This is the round work table of a hand-cranked rotary table for milling. Heights are from the body's ring face, on which it turns.

- Ring face: from 100 mm diameter outward. A fixed pointer stands at 63 mm radius.
- Spindle: a 24.99 mm nose with its flange seat at 4 mm and its end at 30.5 mm, which must not stand proud. Six M4 screws on a 37 mm circle reach 8.5 mm past the seat.
- Gear wheel: 66 mm hub, also seated at 4 mm, with six M4 screws on a 57 mm circle reaching 8 mm past it, and a 4 mm pin reaching 9 mm.
- Two clamp toes, 3 mm thick, reach in to 59.5 mm radius, undersides at 8.5 mm. They must pass T-nuts standing at the rim.
- Holds work with 12 mm T-nuts, DIN 650 slots.
- Carries 2,000 N down and 30 N m; shows whole degrees.
- Oil goes in from above, at 17.5, 36 and 54 mm radius.
- 1,500 a year.

The table has to slide, damp chatter and hold T-slots, so I use grey iron, sand cast, turned, and ground on its top and sliding faces. The diameter is 125 mm, 0.5 short of the pointer. A thickness of 31 mm leaves the spindle's end 0.5 below the top.

Three T-slots at 120 degrees run out at the rim, so the cutters can enter. Their floors are 20 mm down, which leaves 11 mm of iron, or 7 over the 67 mm recess for the wheel and flange. The M4 threads sit 30 degrees to either side of the slots, where there is metal for them.

A groove round the rim leaves an 8.5 mm lip for the clamps. The toes top out at 11.5 mm. A T-nut with a 7 mm head, drawn up in its slot, has its underside at 12 and passes over them.

The lip carries 360 engraved ticks, 1.09 mm apart. Three ball oilers sit at 17.5, 36 and 54 mm radius, over the three places that need oil.

The part in build123d (millimetres):

```python
"""Table."""

from math import cos, degrees, hypot, radians, sin
from build123d import *

EDGE = 0.8
BREAK, SCALE_BREAK = 0.5, 0.2  # on edges that a hand meets, and on those that a scale is read across
OIL_RING_D = 108
OILER_D = 6
OILER_SEAT = 7.5
OIL_HOLE = 3
TABLE_D, TABLE_T, LIP, GROOVE_W, GROOVE_D = 125, 31, 8.5, 8.5, 117
SLOTS, SLOT_START, SLOT_END = 3, 270, 30
THROAT, TEE_W, TEE_H, TEE_FLOOR = 12, 19, 8, 20  # T-slot 12, DIN 650
RECESS_D, RECESS_DEPTH, TABLE_THREAD_DEPTH = 67, 4, 10.5  # for the spindle's flange and the wheel
OILER_RADII = (17.5, 36, OIL_RING_D / 2)  # over the spindle's oil cup, the wheel's teeth and the ring face
TICK_W, TICK_DEPTH = 0.15, 0.12  # vee hairlines
TABLE_TICKS = (360, ((1, 3), (5, 4), (10, 5)))  # count, and (every, length)
WHEEL_SCREWS = 6
WHEEL_PCD = 57
WHEEL_SCREW = 4
WHEEL_PIN_HOLE = 10
SEAT_D = 25
REGISTER_PCD = 37
PIN_D = 4
UP = (Align.CENTER, Align.CENTER, Align.MIN)


def polar(r, angle):
    return r * cos(radians(angle)), r * sin(radians(angle))


TABLE_OILERS = [polar(r, SLOT_START + (k + 0.5) * 360 / SLOTS) for k, r in enumerate(OILER_RADII)]
WHEEL_BOLTS, REGISTER_BOLTS = ([polar(pcd / 2, k * 360 / WHEEL_SCREWS) for k in range(WHEEL_SCREWS)] for pcd in (WHEEL_PCD, REGISTER_PCD))
WHEEL_PIN = polar(WHEEL_PCD / 2, SLOT_START - 180 / SLOTS)


def turned(outline):
    """A body of revolution about Z, from its half section as (diameter, z)."""
    with BuildPart() as part:
        with BuildSketch(Plane.XZ):
            with BuildLine():
                Polyline([(d / 2, z) for d, z in outline], close=True)
            make_face()
        revolve(axis=Axis.Z)
    return part.part


def outlines(part, plane):
    """The outlines of the faces that lie in a plane."""
    return ShapeList(face.outer_wire() for face in part.faces().filter_by(plane) if abs(plane.to_local_coords(face.center()).Z) < 0.01)


def scale_ticks(ticks, diameter, step=None, start=0):
    """A scale's ticks as (corners of the vee in the rim, length)."""
    count, lengths = ticks
    r, half = diameter / 2, degrees(2 * TICK_W / diameter)
    return [([polar(r - TICK_DEPTH, a), polar(r + TICK_DEPTH, a - half), polar(r + TICK_DEPTH, a + half)], max(length for every, length in lengths if k % every == 0))
            for k in range(count) for a in [start + k * (step or 360 / count)]]


def gravings(ticks, z=0, way=1):
    return [Solid.extrude(Face(Wire.make_polygon([(x, y, z) for x, y in vee])), (0, 0, way * length)) for vee, length in ticks]


TABLE_SCALE = scale_ticks(TABLE_TICKS, TABLE_D)
TABLE_RIM = [(TABLE_D - 1, TABLE_T), (TABLE_D, TABLE_T - 0.5), (TABLE_D, LIP + GROOVE_W + EDGE), (TABLE_D - 2 * EDGE, LIP + GROOVE_W)]
TABLE_LIP = [(TABLE_D - 2 * SCALE_BREAK, 0), (TABLE_D, SCALE_BREAK), (TABLE_D, LIP - BREAK), (TABLE_D - 2 * BREAK, LIP)]
TEE_SILL = [(GROOVE_D, TABLE_T - TEE_FLOOR - BREAK), (GROOVE_D - 2 * BREAK, TABLE_T - TEE_FLOOR)]  # a bevel in the groove breaks the edge of the T-slots' floors

with BuildPart() as table:
    add(turned([(RECESS_D, 0), *TABLE_LIP, (GROOVE_D, LIP), *TEE_SILL, (GROOVE_D - 2 * BREAK, LIP + GROOVE_W), *TABLE_RIM[::-1],
                (SEAT_D + 1, TABLE_T), (SEAT_D, TABLE_T - 0.5), (SEAT_D, RECESS_DEPTH + 1), (SEAT_D + 2, RECESS_DEPTH), (RECESS_D, RECESS_DEPTH)]))
    for width, height in ((THROAT, TEE_FLOOR), (TEE_W, TEE_H)):
        with BuildSketch(Plane.XY.offset(TABLE_T - TEE_FLOOR)):
            with PolarLocations(SLOT_END + TABLE_D / 4, SLOTS, SLOT_START):
                SlotCenterToCenter(TABLE_D / 2, width)
        extrude(amount=height, mode=Mode.SUBTRACT)
    # The throats' edges are broken along the top and down the rim
    chamfer(outlines(table, Plane.XY.offset(TABLE_T)).edges().filter_by(lambda edge: edge.geom_type == GeomType.LINE or edge.radius < THROAT), BREAK)
    chamfer(table.edges().filter_by(Axis.Z).filter_by(lambda edge: edge.center().Z > TABLE_T - TEE_FLOOR + TEE_H and hypot(edge.center().X, edge.center().Y) > GROOVE_D / 2), BREAK)
    with Locations(WHEEL_BOLTS + REGISTER_BOLTS):
        Cylinder(WHEEL_SCREW / 2, RECESS_DEPTH + TABLE_THREAD_DEPTH, align=UP, mode=Mode.SUBTRACT)
    with Locations(WHEEL_PIN):
        Cylinder(PIN_D / 2, RECESS_DEPTH + WHEEL_PIN_HOLE, align=UP, mode=Mode.SUBTRACT)
    with Locations([(x, y, TABLE_T) for x, y in TABLE_OILERS]):
        CounterBoreHole(OIL_HOLE / 2, OILER_D / 2, OILER_SEAT)
    add(gravings(TABLE_SCALE), mode=Mode.SUBTRACT)

result = table.part
```
